The hose of a pool cleaner pushes onto this piece, which turns with it. Heights are from its lower end. The body's bore, 37.4 mm at its tightest, surrounds it up to 17 mm; there a pocket of 47 mm bore begins, closed at 23 mm by a 3 mm lip with a 39.2 mm eye, and in it lie two washers of 39.2 by 46.6 by 1.5 mm, one each side of whatever holds this piece. An inner tube with guides 31 mm across reaches up to 21 mm inside, and suction must pass round it. The standard cuff is 44 mm long, 38.1 mm in bore at its mouth, and tapers 1° a side. It must hold when the cleaner, 26 N full of water, is lifted, yet come off by hand. Loads are 150 N up and 77 N down; 60,000 are needed a year.

The cuff sets the upper half: a 1° taper, 38.3 mm at the cuff's mouth and 36.8 mm near the tip, so 0.2 mm larger than the cuff. Friction alone is unsure when wet, so three barbs 0.3 mm high add grip. They are ramped both ways, over 1 mm toward the body and 3 mm toward the tip: easy to push on, harder but possible to draw off. The hold is to be tested.

A flange of 46 by 2.5 mm runs between the washers, with 0.5 mm of end play. At 150 N its root shears at 150 / (π × 38.6 × 2.5) = 0.5 MPa. The 37.1 mm tail turns in the body's bore.

The passage is 32 mm at the tail, which leaves room round the inner tube's guides, and narrows to 30.2 mm.

It is injection moulded in ABS. A core forms the tail, and a sleeve the taper beyond the barbs, so no seam crosses either.

CAD program (build123d, mm):

```python
"""Spigot."""

import math
from build123d import *

STUB_END_AT = 389
WASHER_T = 1.5
WASHER_D = 46.6
SPIGOT_AT, SPIGOT_L, TAIL_D = 372, 74, 37.1
CUFF_D, CUFF_TAPER, CUFF_L = 38.1, 1, 44  # the standard 1 1/2 inch (38 mm) pool hose cuff: its bore at the mouth, degrees a side, and length
CUFF_GRIP = 0.2  # the spigot is so much larger
SPIGOT_BARBS, SPIGOT_BARB, SPIGOT_BARB_BACK, SPIGOT_BARB_L = (34, 39, 44), 0.3, 1, 4  # ramped both ways, so that a hand draws the cuff off
SPIGOT_FLANGE_AT, SPIGOT_FLANGE_T = STUB_END_AT + WASHER_T, 2.5
FLANGE_FALL = 0.05  # draft on the flange's upper face
SPIGOT_FLANGE_Z = SPIGOT_FLANGE_AT - SPIGOT_AT
HOSE_AT = SPIGOT_AT + SPIGOT_L + 1  # the corrugations start here
HOSE_BORE = 32


def outline(points, plane=Plane.XZ, corners=()):
    """A closed outline; corners lists (index, radius) of those that are rounded. On XZ it is a section to revolve."""
    with BuildSketch() as flat:
        with BuildLine():
            Polyline(points, close=True)
        make_face()
        for index, radius in corners:
            fillet(flat.vertices().sort_by_distance((*points[index], 0))[0], radius)
    return plane * flat.face()


def spigot_radius(z):
    """The standard cuff's taper, and the grip on it."""
    return (CUFF_D + CUFF_GRIP) / 2 - (z - (HOSE_AT - CUFF_L - SPIGOT_AT)) * math.tan(math.radians(CUFF_TAPER))


def spigot_barbs():
    return [(spigot_radius(z + along) + high, z + along) for z in SPIGOT_BARBS for along, high in ((0, 0), (SPIGOT_BARB_BACK, SPIGOT_BARB), (SPIGOT_BARB_L, 0))]


def spigot_bore():
    return [(HOSE_BORE / 2 + 0.8, 0), (HOSE_BORE / 2, 1), (HOSE_BORE / 2 - 0.9, SPIGOT_L)]


tail, low, high = TAIL_D / 2, SPIGOT_FLANGE_Z, SPIGOT_FLANGE_Z + SPIGOT_FLANGE_T
flange, tip = WASHER_D / 2 - 0.3, spigot_radius(SPIGOT_L - 1)
with BuildPart() as spigot:
    revolve(outline([(tail - 0.75, 0), (tail - 0.2, 0.6), (tail, low), (flange, low), (flange, high - FLANGE_FALL), (spigot_radius(high), high), *spigot_barbs(), (tip, SPIGOT_L - 1), (tip - 0.8, SPIGOT_L), *reversed(spigot_bore())]), Axis.Z)

result = spigot.part
```
